This pinion turns on a fixed pin and drives the next wheel of a servo's gear train. Heights are from the top of the post that holds the pin.
- Pin: 2 mm, hardened and ground. A fixed bush flange closes the space at 5.55.
- Driven wheel: 48 teeth, module 0.3, 20 degrees, shift -0.5, from 3.4 to 5.4, on an axis 9.3 mm away; reduction 3.43:1.
- A steel wheel with a 3.5 mm bore, 2.7 mm thick there, is pressed on below the teeth and gives it its torque.
- Torque at stall 0.11 N m, which after friction puts 49 N on the teeth; about 540 rpm in normal running, both ways, in grease.
- 50,000 pieces a year.

48 / 3.43 gives 14 teeth, and 14 unshifted teeth would be undercut. A shift of +0.5 avoids that, thickens the roots and, with the wheel's -0.5, keeps the 9.3 mm centres.

The driven wheel is 2 mm wide, so 49 N gives roughly 49 x 3 / (2 x 0.3) = 245 MPa at the root. These teeth also meet far more often than the wheel's, so I take 16MnCr5, turned, hobbed and case-hardened.

The face is 2.5 mm, a little wider than the wheel's, to allow for end play. The spigot below is 3.515 mm across, smaller than the 3.75 mm root circle, so the hob runs out over it freely and the tooth ends form a shoulder for the pressed wheel. The press is only 0.015 mm, because a tight one would close the bore on the pin; a knurl carries the torque. The 2.03 mm bore runs the full 5.25 mm, which steadies the gear.

CAD program (build123d, mm):

```python
"""Second pinion. z = 0 is the spigot's lower end, which sits 0.2 mm above the top of the post, within 0.3 mm of end play."""

from math import acos, cos, pi, radians, sin, tan
from build123d import *

DRAFT = 0.5
PRESSURE_ANGLE = 20
PINION_2 = (0.3, 14, 0.5, 0)
GEAR_BORE = 2.03
PRESS = 0.015  # the spigot is knurled as well; the knurl is drawn plain
BREAK, PIN_MOUTH = 0.15, 0.1
STEM_2 = (3.5, 2.75, 2.5)
UP = (Align.CENTER, Align.CENTER, Align.MIN)
AXIS = [(0, 0)]


def round_feature(spots, d, start, end, mode=Mode.ADD, angle=DRAFT):
    """Pillars or holes, d across at the height start and narrowing toward end."""
    far = d / 2 - abs(end - start) * tan(radians(angle))
    with Locations(*[(x, y, min(start, end)) for x, y in spots]):
        if not angle:
            Cylinder(d / 2, abs(end - start), align=UP, mode=mode)
        else:
            Cone(*((d / 2, far) if end > start else (far, d / 2)), abs(end - start), align=UP, mode=mode)


def lead_in(spots, d, z, way, size=0.3):
    """A chamfer on the mouth of holes that go in from the height z, upward (1) or downward (-1)."""
    round_feature(spots, d + 2 * size, z, z + way * (size + 0.1), Mode.SUBTRACT, 45)


def tip_d(gear):
    module, teeth, shift = gear[:3]
    return module * (teeth + 2 + 2 * shift)


def cut_teeth(gear, start, end, root_r=0.0):
    """The gaps between involute teeth, with the first tooth on +x; each flank is drawn as one arc"""
    module, teeth, shift, backlash = gear
    pitch, tip, angle = module * teeth / 2, tip_d(gear) / 2, radians(PRESSURE_ANGLE)
    root, base = tip - 2.25 * module, pitch * cos(angle)
    involute = lambda r: tan(acos(min(base / r, 1))) - acos(min(base / r, 1))
    half_gap = lambda r: (module * (pi / 2 - 2 * shift * tan(angle)) + backlash) / (2 * pitch) + involute(r) - involute(pitch)
    at = lambda r, side: (r * cos(half_gap(r)), side * r * sin(half_gap(r)))
    foot, mouth = max(root, base), tip + 0.1 * module
    with BuildSketch(mode=Mode.PRIVATE) as gap:
        with BuildLine():
            Line(at(root, -1), at(root, 1))
            for side in (-1, 1):
                if foot > root:
                    Line(at(root, side), at(foot, side))
                ThreePointArc(at(foot, side), at((foot + mouth) / 2, side), at(mouth, side))
                Line(at(mouth, side), (tip + module, 0))
        make_face()
        if root_r:
            fillet(gap.vertices().group_by(Axis.X)[0], root_r)
    gaps = [Pos(0, 0, start) * spot * gap.face() for spot in PolarLocations(0, teeth, 180 / teeth)]
    extrude(gaps, amount=end - start, dir=(0, 0, 1), mode=Mode.SUBTRACT)


def turned(*corners):
    """A round body from its corners, each (diameter, height)."""
    revolve(Face(Wire.make_polygon([(d / 2, 0, z) for d, z in corners])), Axis.Z)


def rim(gear, start, end):
    """The corners of a gear blank's rim, chamfered so that the teeth slide into mesh."""
    d = tip_d(gear)
    return [(d - 2 * BREAK, start), (d, start + BREAK), (d, end - BREAK), (d - 2 * BREAK, end)]


def bore(d, start, end, mouth=BREAK):
    round_feature(AXIS, d, start, end, Mode.SUBTRACT, 0)
    lead_in(AXIS, d, start, 1, mouth)
    lead_in(AXIS, d, end, -1, mouth)


def pinion_outline(gear, stem):
    """The spigot stands on z = 0, with the teeth above it."""
    d, length, face = stem[0] + PRESS, stem[1], stem[2]
    return [(d - 2 * BREAK, 0), (d, BREAK), (d, length), *rim(gear, length, length + face)]


gear = PINION_2
stem = STEM_2

top = stem[1] + stem[2]
with BuildPart() as part:
    turned((0, 0), *pinion_outline(gear, stem), (0, top))
    bore(GEAR_BORE, 0, top, PIN_MOUTH)
    cut_teeth(gear, stem[1], top)

result = part.part
```
